Inside a water analyser, a rinse station's drain sits above the mains parts. If its hose joint or screws leak, your part must carry the liquid out through the rear panel and let it drip clear of the outside.

Datum: x = 0 at the middle of an opening in the 2 mm rear panel and positive to the left as seen from behind, y = 0 at the panel's outer face and positive into the cabinet, z = 0 at the opening's lower edge. The opening is 35 wide and 17 high. Holes of 4.5 mm lie at x ±7, z −5.5.

Drips can fall from a hose nipple 10 across at x −3, y 113, and from two screw heads 5.7 across at x −3.4, y 100 and x 10, y 113. The nipple ends at z 42.5. Its 8 mm hose turns to the rear and leaves by the same opening. The liquid is water with traces of acid and persulfate. We need 300 a year.

The drips span x −8 to 13, so a trough 28 mm wide inside catches them all, with 1 mm to spare at the outer screw. It starts 127 mm inside the panel, 9 mm beyond the nipple. The 8 mm hose lies in it, 13 mm deep.

PVC stands dilute acid and does not conduct. At 300 a year it is milled from solid, because a mould would not pay. Walls and floor are 3 mm, and the inner corners have a 5.5 mm radius for the cutter.

The rear end is open and stands 10 mm out of the panel, so drops fall clear of the coat. Outside, the section is 34 by 16 mm and passes the opening with 0.5 mm all round.

Under the floor a keel 20 mm long and 12 deep bears on the panel's inside and takes two M4 threads, 12 mm deep, below the wet part. The floor is level, so a film of water stays behind.

The part in build123d (millimetres):

```python
"""Drain gutter. x is the brief's; y = 500 is the panel's outer face and y grows outward; z = 278.5 is the opening's lower edge."""

import math
from build123d import *

DEPTH = 500
SHEET = 2  # thickness of the rear panel
GUTTER_X, GUTTER_HALF, GUTTER_WALL, GUTTER_FRONT, GUTTER_SPOUT, GUTTER_Z, GUTTER_H, GUTTER_KEEL, GUTTER_SCREW = 160, 17, 3, 370, 10, 279, 16, (20, 12), 7
PITCH = {2.5: 0.45, 3: 0.5, 4: 0.7, 5: 0.8, 6.35: 0.907, 10: 1}  # 6.35 is 1/4-28 UNF
UP = (0, 0, 1)
RIGHT = (1, 0, 0)
BACK = (0, 1, 0)
FRONT = (0, -1, 0)
LOW = (Align.CENTER, Align.CENTER, Align.MIN)
CUT = Mode.SUBTRACT


def tan(angle):
    return math.tan(math.radians(angle))


def facing(origin, normal, x=None):
    return Location(Plane(origin, x_dir=x, z_dir=normal))


def outline(*corners):
    """A face through corners (x, y) or (x, y, radius)."""
    spots, ends = [Vector(c[0], c[1]) for c in corners], []
    for k, corner in enumerate(corners):
        p, r = spots[k], corner[2] if len(corner) > 2 else 0
        a, b = (spots[k - 1] - p).normalized(), (spots[(k + 1) % len(spots)] - p).normalized()
        half = math.radians(a.get_angle(b)) / 2
        ends.append((p + a * r / math.tan(half), p + (a + b).normalized() * (r / math.sin(half) - r), p + b * r / math.tan(half)) if r else (p,))
    edges = [Edge.make_three_point_arc(*e) for e in ends if len(e) == 3]
    edges += [Edge.make_line(p[-1], q[0]) for p, q in zip(ends, ends[1:] + ends[:1]) if (p[-1] - q[0]).length > 1e-6]
    return Face(Wire.combine(edges)[0])


def rect(x0, y0, x1, y1, r=0):
    return outline((x0, y0, r), (x1, y0, r), (x1, y1, r), (x0, y1, r))


def along(axis, face, start, end, mode=Mode.ADD):
    """Extrudes a sketch from start to end along "x" (drawn in y, z), "y" (in x, z) or "z" (in x, y)."""
    plane, way = {"x": (Plane.YZ.offset(start), RIGHT), "y": (Plane.XZ.offset(-start), BACK), "z": (Plane.XY.offset(start), UP)}[axis]
    extrude(plane * face, amount=end - start, dir=way, mode=mode)


def rods(spots, way, d, length, mode=Mode.ADD):
    with Locations(*[facing(p, way) for p in spots]):
        Cylinder(d / 2, length, align=LOW, mode=mode)


def holes(spots, way, d, depth):
    rods(spots, way, d, depth, CUT)


def drilled(spots, way, d, depth):
    """Blind holes that end in the drill's point."""
    holes(spots, way, d, depth)
    with Locations(*[facing(Vector(p) + Vector(way) * depth, way) for p in spots]):
        Cone(d / 2, 0, d / 2 / tan(59), align=LOW, mode=CUT)


def tap_drill(d):
    return round((d - PITCH[d]) * 20) / 20


def tapped(spots, way, d, depth):
    """Blind tapped holes, drilled three pitches deeper than the thread."""
    drilled(spots, way, tap_drill(d), depth + 3 * PITCH[d])
    holes(spots, way, d, depth)


GUTTER_SCREWS = [(GUTTER_X + s * GUTTER_SCREW, GUTTER_Z - GUTTER_KEEL[1] / 2) for s in (-1, 1)]

back, top, inside = DEPTH + GUTTER_SPOUT, GUTTER_Z + GUTTER_H, GUTTER_HALF - GUTTER_WALL
with BuildPart() as gutter:
    along("z", rect(-GUTTER_HALF, GUTTER_FRONT, GUTTER_HALF, back), GUTTER_Z, top)
    along("z", rect(-inside, GUTTER_FRONT + GUTTER_WALL, inside, back + 10, 5.5), GUTTER_Z + GUTTER_WALL, top, CUT)
    along("z", rect(-GUTTER_HALF, DEPTH - SHEET - GUTTER_KEEL[0], GUTTER_HALF, DEPTH - SHEET), GUTTER_Z - GUTTER_KEEL[1], GUTTER_Z)
    tapped([(x - GUTTER_X, DEPTH - SHEET, z) for x, z in GUTTER_SCREWS], FRONT, 4, 12)

result = gutter.part
```
